A forearm of 70 mm square tube, with a 5 mm wall and 10 mm corner radii, is welded to an upright round tube of 88 mm, whose top edge stands 6 mm above the forearm's upper face. Their weld is ground flush where the reinforcements lie over it. About 2 kN m bends this joint in the vertical plane, 750,000 times over the machine's life, and the bending stress there should be roughly halved by reinforcing the forearm's top and bottom faces. A brake caliper passes under the forearm and comes within 14 mm of its lower face. Two reinforcements go into each arm, 120 a year.

Material works hardest against bending when it lies farthest from the middle, so each face gets a flat strap. The tube alone would see 2 kN m / 24.2 cm³ = 83 MPa. Two straps, 44 × 6.35 mm, about double the section's stiffness and bring the tube's face down to some 42 MPa. Underneath, 7 mm still remains to the caliper.

The tube's face is flat over 50 mm, so a strap 44 mm wide leaves 3 mm on each side for the weld to start on.

One end is hollowed to the round tube's 44 mm radius, to be welded straight to it. That weld must carry the strap's share, 46 MPa × 279 mm² = 13 kN. A square end would give it no groove to fill, and the upper strap comes level with the upright's top edge, which leaves no corner for a fillet. So the hollowed end has a 45° bevel, 5.4 mm deep, ground on the outer face after cutting, and is welded through its whole thickness; the first run melts the 1 mm left under the bevel. The lower strap is the same piece turned over, so that its bevel faces outward too. The other end matters for fatigue, because a square end would raise the stress where it stops. From 130 mm off the upright's axis the strap tapers to a rounded tip at 290 mm, so its share fades gradually. It is laser-cut from S355.

The model, in OpenSCAD:

```openscad
// Root strap.

$fn = 192;

T6 = 6.35;
WRIST_OUTSIDE = 88;
ROOT_STRAP_W = 44;
ROOT_STRAP_KNEE = 130;
ROOT_STRAP_L = 290;
ROOT_STRAP_BEVEL = 5.4;  // at 45 degrees, for a weld through the whole thickness
ROOT_STRAP_TIP_R = 8;

eps = 0.01;

module outline() {
    hull() {
        translate([0, -ROOT_STRAP_W / 2])
            square([ROOT_STRAP_KNEE, ROOT_STRAP_W]);
        translate([ROOT_STRAP_L - ROOT_STRAP_TIP_R, 0])
            circle(r = ROOT_STRAP_TIP_R);
    }
}

module countersunk_hole(r, bevel) {
    rotate_extrude()
        polygon([
            [0, -eps],
            [r, -eps],
            [r, T6 - bevel],
            [r + bevel + eps, T6 + eps],
            [0, T6 + eps]
        ]);
}

difference() {
    linear_extrude(height = T6)
        outline();
    // the outer face; the lower strap is turned over
    countersunk_hole(WRIST_OUTSIDE / 2, ROOT_STRAP_BEVEL);
}
```
